A scroll vacuum pump seals its fixed spiral's tip with a PTFE strip. This part lies under the strip and keeps it pressed on the opposite scroll as it wears.
- Groove: 1.6 mm wide and 2.45 mm deep, along 17 tangent quarter circles of 5 to 45 mm radius in 2.5 mm steps, centred in turn on the corners of a 2.5 mm square.
- The PTFE strip is 1.45 mm wide and 1.5 mm thick, ends 3 mm short of the groove's outer end, and is bonded to this part.
- With the pump closed, 1.1 mm of height is left under the strip.
- The scroll is fitted with its groove open to the side or downward; strip and backing must stay in.
- No gas may run along the groove behind the strip.
- Vacuum and warm gas; no grease.
- Replaced yearly with the strip. Production needs 5,000 a year.

A soft spring is needed along some 665 mm of spiral, in a space 1.1 mm high. Closed-cell silicone sponge does this in one piece, stands the warmth, and blocks the groove so that gas cannot pass behind the strip.

The sheet is 1.5 mm thick and is squeezed by 0.4 mm, or 27%. That squeeze is also the travel that follows the strip's wear: a thinner sheet would lose contact sooner.

The width is 1.75 mm in a 1.6 mm groove. The 0.15 mm of excess makes the foam grip the sides, and it holds the bonded strip, which is itself loose in the groove, while the scroll is being fitted.

It follows the strip's spiral and ends with it, 3 mm short of the groove's end, so the bonded pair has room to grow. An even width and thickness let a steel-rule die blank it from sheet in one stroke.

CAD program (OpenSCAD, mm):

```openscad
// Fixed seal backing.

$fn = 180;

SPIRAL_PITCH = 10;
FIRST_R = 5;
QUARTERS = 15;
FIXED_TURN = 0;
FIXED_GROOVE = [0, QUARTERS + 2];
SEAL_SHORT = 3;
FOAM_W = 1.75;
FOAM_T = 1.5;

function polar(radius, angle) = radius * [cos(angle), sin(angle)];

// The involute of a square, as tangent quarter circles: centre, radius, start angle, sweep.
function spiral_arcs(span, turn) =
    let (step = SPIRAL_PITCH / 4, first = span[0], last = span[1])
    [for (k = [first : ceil(last) - 1])
        [polar(step / sqrt(2), turn + 135 + 90 * k), FIRST_R + step * k, turn + 90 * k, 90 * min(1, last - k)]];

// Points along an arc, without its end point, where the next arc begins.
function arc_points(centre, radius, start, sweep_by) =
    let (n = ceil(abs(sweep_by) / 360 * $fn))
    [for (i = [0 : n - 1]) centre + polar(radius, start + sweep_by * i / n)];

// A band of even width with round ends along the spiral.
module spiral_band(span, turn, width) {
    arcs = spiral_arcs(span, turn);
    count = len(arcs);
    head = arcs[0];
    tail = arcs[count - 1];
    tail_angle = tail[2] + tail[3];

    outer = [for (a = arcs) each arc_points(a[0], a[1] + width / 2, a[2], a[3])];
    tail_end = arc_points(tail[0] + polar(tail[1], tail_angle), width / 2, tail_angle, 180);
    inner = [for (k = [count - 1 : -1 : 0])
        let (a = arcs[k])
        each arc_points(a[0], a[1] - width / 2, a[2] + a[3], -a[3])];
    head_end = arc_points(head[0] + polar(head[1], head[2]), width / 2, head[2] + 180, 180);

    polygon(concat(outer, tail_end, inner, head_end));
}

groove = FIXED_GROOVE;
turn = FIXED_TURN;
width = FOAM_W;
thickness = FOAM_T;

groove_arcs = spiral_arcs(groove, turn);
last_quarter = groove_arcs[len(groove_arcs) - 1][1] * PI / 2;

linear_extrude(height = thickness)
    spiral_band([groove[0], groove[1] - SEAL_SHORT / last_quarter], turn, width);
```
